- Top of a classroom robot car: shields the controller from fingers while pupils watch its lamps and parts.
- Datum: plan origin at the middle of the wheel axle, y rearward; height from the post tops.
- Stands on four hexagon posts, 4.7 across flats, with M3 threads at (±18.5, 18) and (±18.5, 85.5).
- Controller: 14 below, x ±35.5, y 6.5 to 91.5. Wires loop up to just under the post tops.
- A finger must reach a button on the controller at (7.5, 74.5).
- A display may be added later on M2.5 fixings, 75 x 31 apart, centred at (0, 72).
- Loads: a child leaning with 50 N at the middle; 150 g of modules.
- 3,000 a year, with no mould or die.

Pupils must see through it, and no mould is allowed, so I laser-cut it flat from clear cast acrylic.

Thickness comes from the leaning child. As a beam over the 67.5 between posts, 50 N gives 844 N mm; on a 71 x 3 section that is 8 MPa. Peaks near the posts will be higher, but acrylic bears about 70.

The front follows the controller's 71 width. Behind y 53 the plate widens to 82, because the display's holes lie at x = ±37.5 and need 2 of material outside them. The rear edge is straight, at y 91.

A closed window over the button would be lost once the display is on: its board, about 80 x 36, spans y 54 to 90 and would cover it. So the finger comes in from behind, under the display, through a notch 18 wide that runs from the rear edge forward to y 65, 9.5 past the button. For this I ask the display's designer for M2.5 posts 15 long. The board then stands 14 + 3 + 15 = 32 above the controller. Less 10 for parts on its back, that leaves 22 for the button and a finger about 15 thick.

The notch bares 18 x 26 of the controller. It lies between x = -5 and 13, which keeps 3.8 of acrylic beside the nearer post's hole. The leaning child puts 12.5 N on each post; at the notch's front end, 20.5 from the rear posts, that gives 256 N mm on the narrower arm, 28 wide, or 6 MPa.

The four screw holes are plain, 3.4 wide. Countersinks 0.5 deep would leave 2.5 of acrylic under each cone, but each head would bear on a ring only 0.5 wide and wedge the hole open, which can crack acrylic as the screw is tightened. M3 x 8 pan-head screws, done up just snug, press flat on the sheet and reach 5 into the posts. Their heads stand 2.4 proud.

The model, in build123d:

```python
"""Cover."""

from build123d import *

SIDES = (-1, 1)  # right, left
POST_X, POST_Y = 18.5, (18, 85.5)
POSTS = [(side * POST_X, y) for y in POST_Y for side in SIDES]
BOARD_HALF_W, BOARD_Y = 35.5, (6.5, 91.5)
COVER_T = 3
DISPLAY_HOLES, DISPLAY_HOLE, DISPLAY_Y = (75, 31), 2.9, 72  # 1602 display module, on M2.5 posts 15 long
COVER_RIM = 3.5
COVER_WING_X = DISPLAY_HOLES[0] / 2 + COVER_RIM
COVER_STEP_Y, COVER_WING_Y = (DISPLAY_Y + side * (DISPLAY_HOLES[1] / 2 + COVER_RIM) for side in SIDES)
COVER_NOTCH = (4, 65, 18)  # x of its middle, y of its front end, width
COVER_HOLE = 3.4


def cover_sketch():
    half = [(BOARD_HALF_W, BOARD_Y[0]), (BOARD_HALF_W, COVER_STEP_Y - 3), (COVER_WING_X, COVER_STEP_Y), (COVER_WING_X, COVER_WING_Y)]
    with BuildSketch() as cover:
        Polygon(*half, *[(-x, y) for x, y in reversed(half)], align=None)
        with Locations(COVER_NOTCH[:2]):  # open to the rear, so that a finger reaches the controller's button under the display
            Rectangle(COVER_NOTCH[2], COVER_WING_Y, align=(Align.CENTER, Align.MIN), mode=Mode.SUBTRACT)
        fillet(cover.vertices(), 2)
        with Locations(*POSTS):  # plain holes, for pan-head screws
            Circle(COVER_HOLE / 2, mode=Mode.SUBTRACT)
        with Locations((0, DISPLAY_Y)), GridLocations(*DISPLAY_HOLES, 2, 2):  # for the display that may be added later
            Circle(DISPLAY_HOLE / 2, mode=Mode.SUBTRACT)
    return cover.sketch


with BuildPart() as cover:
    extrude(cover_sketch(), amount=COVER_T)

result = cover.part
```
